- Fixed base of a small bench robot. It carries the turning arm and houses the waist drive and incoming cables.
- Datum: waist axis at table level; x rearward, z up, mm.
- Table bolts: M10 at x −71 and 137, y ±76.
- Waist drive: Ø110 flange seated at z 220, twelve M4 on Ø102; Ø90 body below it; 60 mm square motor at x 74, down to z 83.
- Shaft seal Ø140 × 7, just under the top at z 262.
- Stop block 22 × 42 at x 96: two M8 at y ±10, 1.8 kN sideways.
- Upright connector panel at x 155: M4 at y ±53, z 25, 128, 150.
- Panel above z 160, leaning 25° forward: M4 at y ±51.5, 8 and 102 up the slope.
- Floor cover, M4: (−75.5, 0), (0, ±75.5), (125, ±58).
- Earth bar: M4 at x 45, y ±54, z 29.
- Sight hole with an M12 plug: −y side, x 0, z 163.
- Outside earth lead: M4 at x 155, y −47, z 10.
- Loads: 300 N m tilt, 178 N m twist. Coolant splash.
- 1,000 a year.

The base has to be a hollow column with a drive shelf inside and openings at the rear and below. At 1,000 a year I cast it in A356 in a permanent mould round a sand core, and mill the joint faces. The mould parts at the top of the foot, so 1° of draft runs up the column and down the foot.

In plan the column has a nose of 86 mm radius round the drive and narrows to a flat rear about 130 mm wide for the connector panel. Its walls are nominally 11 mm. The shelf under the drive is also 11 mm, and the twelve M4 threads use all of it.

The foot is 16 mm thick. Its underside is relieved by 5 mm, so it bears near its corners and on narrow lips at the front and rear, and the floor cover stays clear of the table. The tilt pulls 300 / 0.152 = 2 kN on two bolts, 1 kN each, which is light for M10. Notches beside the column make room for the bolt heads.

The model, in CadQuery:

```python
"""Pedestal."""

import math
import cadquery as cq

DRAFT = 1
LEAD_IN = 0.5
PITCH = {3: 0.5, 4: 0.7, 5: 0.8, 6: 1, 8: 1.25, 10: 1.5, 12: 1.75}
CLEARANCE = {3: 3.4, 4: 4.5, 5: 5.5, 6: 6.6, 8: 9, 10: 11}
FOOT_NOSE, REAR, FOOT_W, FOOT_H, FOOT_RELIEF, FOOT_PAD = -90, 155, 184, 16, 5, 51
COLUMN_R, COLUMN_REAR_HALF, COLUMN_H, COLUMN_WALL, KNEE, SLOPE = 86, 65, 262, 11, 160, 25
HOLLOW_CASE, HOLLOW_CIRCLE, HOLLOW_BOLTS, HOLLOW_BOLT = 110, 102, 12, 4
J1_SEAT = 220
J1_SEAL_D, J1_SEAL_H = 140, 7
BAR_AT = 45
BAR_HEIGHT = 28
BAR_HALF = 54
BAR_WIDE = 14


def under(z, x=0):
    return cq.Plane(origin=(x, 0, z), xDir=(1, 0, 0), normal=(0, 0, -1))


def grid(us, vs):
    return [(u, v) for u in us for v in vs]


def lean(height, angle=DRAFT):
    return height * math.tan(math.radians(angle))


def oblong(u0, u1, v0, v1, r):
    return (
        cq.Sketch()
        .push([((u0 + u1) / 2, (v0 + v1) / 2)])
        .rect(u1 - u0, v1 - v0)
        .reset()
        .vertices()
        .fillet(r)
        .reset()
    )


def nose(z, r, length, half):
    """A round end about the origin, whose tangents run to a square end, length further along x."""
    angle = math.atan2(half, length) + math.acos(r / math.hypot(length, half))
    u, v = r * math.cos(angle), r * math.sin(angle)
    return (
        cq.Workplane("XY", origin=(0, 0, z))
        .moveTo(u, v)
        .threePointArc((-r, 0), (u, -v))
        .lineTo(length, -half)
        .lineTo(length, half)
        .close()
    )


def tapped(body, plane, points, size, length):
    """Cuts blind threads, with the drill three pitches deeper."""
    return (
        body.copyWorkplane(cq.Workplane(plane))
        .pushPoints(points)
        .cboreHole(size - PITCH[size], size, length, length + 3 * PITCH[size])
    )


def seat(z, d, depth):
    """A round seat with its lead-in, down from z."""
    r = d / 2
    return (
        cq.Workplane("XZ")
        .polyline([(0, z), (r + LEAD_IN, z), (r, z - LEAD_IN), (r, z - depth), (0, z - depth)])
        .close()
        .revolve(360, (0, 0), (0, 1))
    )


SLOPE_FACE = cq.Plane(
    origin=(REAR, 0, KNEE),
    xDir=(0, 1, 0),
    normal=(math.cos(math.radians(SLOPE)), 0, math.sin(math.radians(SLOPE))),
)
REAR_FACE = cq.Plane(origin=(REAR, 0, 0), xDir=(0, 1, 0), normal=(1, 0, 0))


def column_plan(z, inset=0, past=10):
    narrowing = (COLUMN_R - COLUMN_REAR_HALF) / REAR
    return nose(z, COLUMN_R - inset, REAR + past, COLUMN_REAR_HALF - inset - past * narrowing)


def foot_plan(z, inset):
    return nose(z, COLUMN_R - inset, REAR - inset, COLUMN_REAR_HALF - 0.87 * inset)


def behind(rear, knee):
    """All that lies behind an upright rear and the slope above its knee."""
    return (
        cq.Workplane("XZ")
        .polyline([(rear, -10), (rear, knee), (rear - lean(110, SLOPE), knee + 110), (200, knee + 110), (200, -10)])
        .close()
        .extrude(FOOT_W, both=True)
    )


def pedestal_body():
    foot = (
        cq.Workplane(under(FOOT_H))
        .placeSketch(oblong(FOOT_NOSE, REAR + 20, -FOOT_W / 2, FOOT_W / 2, 3))
        .extrude(FOOT_H, taper=DRAFT)
    )
    column = column_plan(FOOT_H).extrude(COLUMN_H - FOOT_H, taper=DRAFT).faces(">Z").edges().fillet(3)
    body = foot.union(column)
    foot_top = body.faces("|Z").faces(">Z[1]").val()
    body = body.newObject(foot_top.innerWires()[0].Edges()).fillet(3)
    return body.cut(behind(REAR, KNEE))


FOOT_BOLTS = grid((FOOT_NOSE + 19, REAR - 18), (-76, 76))
BOTTOM_SCREWS = [(-75.5, 0), *grid([0], (-75.5, 75.5)), *grid([125], (-58, 58))]
PANEL_SCREWS = grid((-53, 53), (25, 128, 150))
BATTERY_SCREWS = grid((-51.5, 51.5), (8, 102))
PANEL_WINDOW = oblong(-47, 47, 29, 140, 5)
BATTERY_WINDOW = oblong(-45, 45, 14, 95, 6)
BOLT_FLAT = 64
BOLT_NOTCHES = [(REAR - 33, REAR + 15, FOOT_H - 1, 78), (FOOT_NOSE - 15, FOOT_NOSE + 33, FOOT_H - 1, 38)]
NOTCH_R, WELL_D, WELL_HOLE = 5.5, 135, 93
STOP_SEAT = oblong(-16, 25, -23, 23, 5)


def pedestal_room():
    """The column's hollow, the well for the J1 reducer, and the windows"""
    rear, ceiling = REAR - COLUMN_WALL, COLUMN_H - 14
    room = (
        column_plan(FOOT_H + 3, COLUMN_WALL)
        .extrude(ceiling - FOOT_H - 3, taper=DRAFT)
        .cut(behind(rear, KNEE - 2))
        .edges()
        .fillet(4)
    )

    bolt_walls = (
        cq.Workplane("XY")
        .pushPoints([(REAR - 20, way * (BOLT_FLAT + 73) / 2) for way in (-1, 1)])
        .rect(40, 87 - BOLT_FLAT)
        .extrude(85)
    )
    plug_boss = cq.Workplane("XZ", origin=(0, -COLUMN_R, KNEE + 3)).circle(14).extrude(-15)
    seat_ring = cq.Workplane("XY", origin=(0, 0, J1_SEAT - 11)).circle(COLUMN_R - 9).extrude(COLUMN_H - J1_SEAT + 11)
    room = room.cut(bolt_walls).cut(plug_boss).cut(seat_ring)

    well = (
        cq.Workplane("XZ")
        .moveTo(0, J1_SEAT - 12)
        .lineTo(WELL_HOLE / 2, J1_SEAT - 12)
        .lineTo(WELL_HOLE / 2, J1_SEAT + 6)
        .lineTo(WELL_D / 2 - 3, J1_SEAT + 6)
        .tangentArcPoint((WELL_D / 2, J1_SEAT + 9), relative=False)
        .lineTo(WELL_D / 2, COLUMN_H + 5)
        .lineTo(0, COLUMN_H + 5)
        .close()
        .revolve(360, (0, 0), (0, 1))
    )
    opening = foot_plan(-6, 16).extrude(FOOT_H + 12).edges("|Z and >X").fillet(8)
    room = room.union(well).union(opening)

    bar_lugs = (
        cq.Workplane("XY", origin=(BAR_AT, 0, BAR_HEIGHT))
        .pushPoints([(0, -BAR_HALF - 11), (0, BAR_HALF + 11)])
        .slot2D(22 + BAR_WIDE, BAR_WIDE, 90)
        .extrude(14)
    )
    panel_window = cq.Workplane("YZ", origin=(rear - 6, 0, 0)).placeSketch(PANEL_WINDOW).extrude(24)
    battery_window = cq.Workplane(SLOPE_FACE).workplane(offset=-14).placeSketch(BATTERY_WINDOW).extrude(22)
    return room.cut(bar_lugs).union(panel_window).union(battery_window)


part = pedestal_body().cut(pedestal_room())

relief = (
    cq.Workplane("XY")
    .center((FOOT_NOSE + REAR) / 2, 0)
    .rect(REAR - FOOT_NOSE - 2 * FOOT_PAD, 2 * FOOT_W)
    .extrude(FOOT_RELIEF)
)
bottom_seat = foot_plan(0, 4).extrude(FOOT_RELIEF).edges("|Z and >X").fillet(11)
part = part.cut(relief).cut(bottom_seat)

for notch in BOLT_NOTCHES:
    pocket = cq.Workplane("XZ", origin=(0, -BOLT_FLAT, 0)).placeSketch(oblong(*notch, NOTCH_R)).extrude(30)
    part = part.cut(pocket).cut(pocket.mirror("XZ"))

stop_plane = cq.Workplane("XY", origin=(96, 0, COLUMN_H - 1))
part = part.cut(stop_plane.placeSketch(STOP_SEAT).extrude(2))

# foot bolts
part = part.copyWorkplane(cq.Workplane(under(0))).pushPoints(FOOT_BOLTS).hole(CLEARANCE[10], FOOT_H)

# screws for the bottom, the panel and the battery
part = tapped(part, under(FOOT_RELIEF), BOTTOM_SCREWS, 4, 8)
part = tapped(part, REAR_FACE, PANEL_SCREWS, 4, 6.5)
part = tapped(part, SLOPE_FACE, BATTERY_SCREWS, 4, 6.5)

# J1 seal and reducer
part = part.cut(seat(COLUMN_H, J1_SEAL_D, J1_SEAL_H + 0.5)).cut(seat(J1_SEAT + 6, HOLLOW_CASE, 6))
part = (
    part.copyWorkplane(cq.Workplane("XY", origin=(0, 0, J1_SEAT)))
    .polarArray(HOLLOW_CIRCLE / 2, 180 / HOLLOW_BOLTS, 360, HOLLOW_BOLTS)
    .hole(HOLLOW_BOLT, 11)
)

# bar, on spot-faced lugs
bar_plane = under(BAR_HEIGHT, BAR_AT)
bar_screws = grid([0], (-BAR_HALF, BAR_HALF))
part = part.copyWorkplane(cq.Workplane(bar_plane)).pushPoints(bar_screws).circle(9).cutBlind(-1)
part = tapped(part, bar_plane, bar_screws, 4, 9)

part = tapped(part, REAR_FACE, [(-47, 10)], 4, 8)  # for an earth lead outside

# stop and plug
part = part.copyWorkplane(stop_plane).pushPoints(grid([0], (-10, 10))).hole(8, 13)
part = (
    part.copyWorkplane(cq.Workplane("XZ", origin=(0, -COLUMN_R, KNEE + 3)))
    .pushPoints([(0, 0)])
    .cboreHole(12, 19, 5, 15)
)

result = part
```
